This bar carries a rubber contact switch across the front of a patrol robot that works outdoors among people, also where the air may be explosive. Datum: floor under the robot's middle; x forward, y left, z up; mm.

- The switch is glued on: 22 deep, 20 high. Its outer faces must reach y ±325 and x 578, and wrap both corners. Its lead passes through at y 80.
- Fixing points: M5 screws along y at x 419 and 445, z 211, into cheeks whose outer faces are at y ±211. A toothed washer, 10 across, under each screw head earths the bar and needs bare metal.
- Two struts push from behind at y ±125, z 212; they are welded on.
- Keep clear of the front tyres (foremost point x 450, from y ±245 to ±325) and of a cover that reaches x 533.
- Load: 1,450 N pushing back anywhere on the front.
- 200 a year.

A flat bar of 30 × 10 mm, centred on z 212, carries the switch along its middle, and bends without tooling of its own. Six bends take it from the cheeks, out sideways ahead of the tyres, and round the front. The sideways legs have their rear faces at x 468, which leaves 18 mm to the tyres.

Between the struts, counted as freely supported, 1,450 × 250 / 4 / 500 mm³ gives 181 MPa. A push on a front corner, at y 298, is worse. Counting the cheeks as hinges and leaving out the struts, which help little there, the nearer cheek takes 1,450 × 514 / 432 = 1,725 N. The sideways leg then bends over 82 mm: 1,725 × 82 / 500 gives 283 MPa. Mild steel would yield there; S355 doesn't. A bar of the switch's own height, 20 mm, has only 333 mm³ and would reach 425 MPa, past the 355 of S355. Elsewhere along the bar I estimate less, still to be tested.

The inner radius is 15 mm at the steps and 26 mm at the front corners, where the switch has to follow. The screw holes are 6.6 mm for M5, which takes up the spread of the bends; they are drilled in a jig after bending. The bar is powder coated once the struts are on, with a 12 mm circle masked round each screw hole on the outer face. The toothed washers earth the bar there; insulated by its coat, it could charge up and spark.

The model, in CadQuery:

```python
"""Bumper bar."""

from math import cos, radians, sin, tan
import cadquery as cq

CLEAR = {3: 3.4, 4: 4.5, 5: 5.5, 6: 6.6, 8: 9, 10: 11, 12: 12.5, 16: 16.5, 20: 20.5}
SKIN = 1.9
TYRE_W = 80
TYRE_Z = 45
AXLE_FACE_Y = 200
HULL_TOP = 358
HULL_X = 392
DRAFT = 1
COVER_Y = 209
COVER_SCREW_X, COVER_SCREW_PITCH, BUMPER_SCREW_BACK, BRACKET_Z = 448, 66, 26, 245
BUMPER_X, BUMPER_REAR, BUMPER_H, BUMPER_T, BUMPER_R, EDGE_T = 546, 410, 30, 10, 26, 22  # higher than the switch, to bear a push on a front corner
BUMPER_STEP_X, BUMPER_KNEE = 473, 20  # the bar steps out ahead of the tyres, so that the edge spans both tracks
EDGE_LEAD_Y = 80
BUMPER_Y = AXLE_FACE_Y + TYRE_Z + TYRE_W - EDGE_T - BUMPER_T
BUMPER_Z = BRACKET_Z - COVER_SCREW_PITCH / 2


def on_end_wall(y, z):
    """On the hull's drafted front wall."""
    return cq.Plane(
        origin=(HULL_X - (HULL_TOP - z) * tan(radians(DRAFT)), y, z),
        xDir=(0, 1, 0),
        normal=(cos(radians(DRAFT)), 0, -sin(radians(DRAFT))),
    )


BRACKET = on_end_wall(0, BRACKET_Z)
BRACKET_REACH = COVER_SCREW_X - HULL_X
BUMPER_SCREWS = [BRACKET.toWorldCoords((0, -COVER_SCREW_PITCH / 2, BRACKET_REACH - back)) for back in (0, BUMPER_SCREW_BACK)]


def bumper_path():
    """The bar's centre line, from the right cheek round to the left one."""
    half = BUMPER_T / 2
    cheek_y, end_y, front_x = COVER_Y + SKIN + half, BUMPER_Y + half, BUMPER_X + half
    knee, corner = BUMPER_KNEE, BUMPER_R + half
    return (
        cq.Workplane("XY", origin=(0, 0, BUMPER_Z))
        .moveTo(BUMPER_REAR, -cheek_y)
        .lineTo(BUMPER_STEP_X - knee, -cheek_y)
        .tangentArcPoint((knee, -knee))
        .lineTo(BUMPER_STEP_X, -end_y + knee)
        .tangentArcPoint((knee, -knee))
        .lineTo(front_x - corner, -end_y)
        .tangentArcPoint((corner, corner))
        .lineTo(front_x, end_y - corner)
        .tangentArcPoint((-corner, corner))
        .lineTo(BUMPER_STEP_X + knee, end_y)
        .tangentArcPoint((-knee, -knee))
        .lineTo(BUMPER_STEP_X, cheek_y + knee)
        .tangentArcPoint((-knee, -knee))
        .lineTo(BUMPER_REAR, cheek_y)
    )


bar = (
    cq.Workplane("YZ", origin=(BUMPER_REAR, -(COVER_Y + SKIN + BUMPER_T / 2), BUMPER_Z))
    .rect(BUMPER_T, BUMPER_H)
    .sweep(bumper_path())
)

# screw holes through both cheeks
screw_holes = (
    cq.Workplane("XZ")
    .pushPoints([(p.x, p.z) for p in BUMPER_SCREWS])
    .circle(CLEAR[6] / 2)
    .extrude(BUMPER_Y, both=True)
)

# hole for the edge's lead
lead_hole = (
    cq.Workplane("YZ", origin=(BUMPER_X + BUMPER_T, EDGE_LEAD_Y, BUMPER_Z))
    .circle(7 / 2)
    .extrude(-(BUMPER_T + 1))
)

result = bar.cut(screw_holes).cut(lead_hole)
```
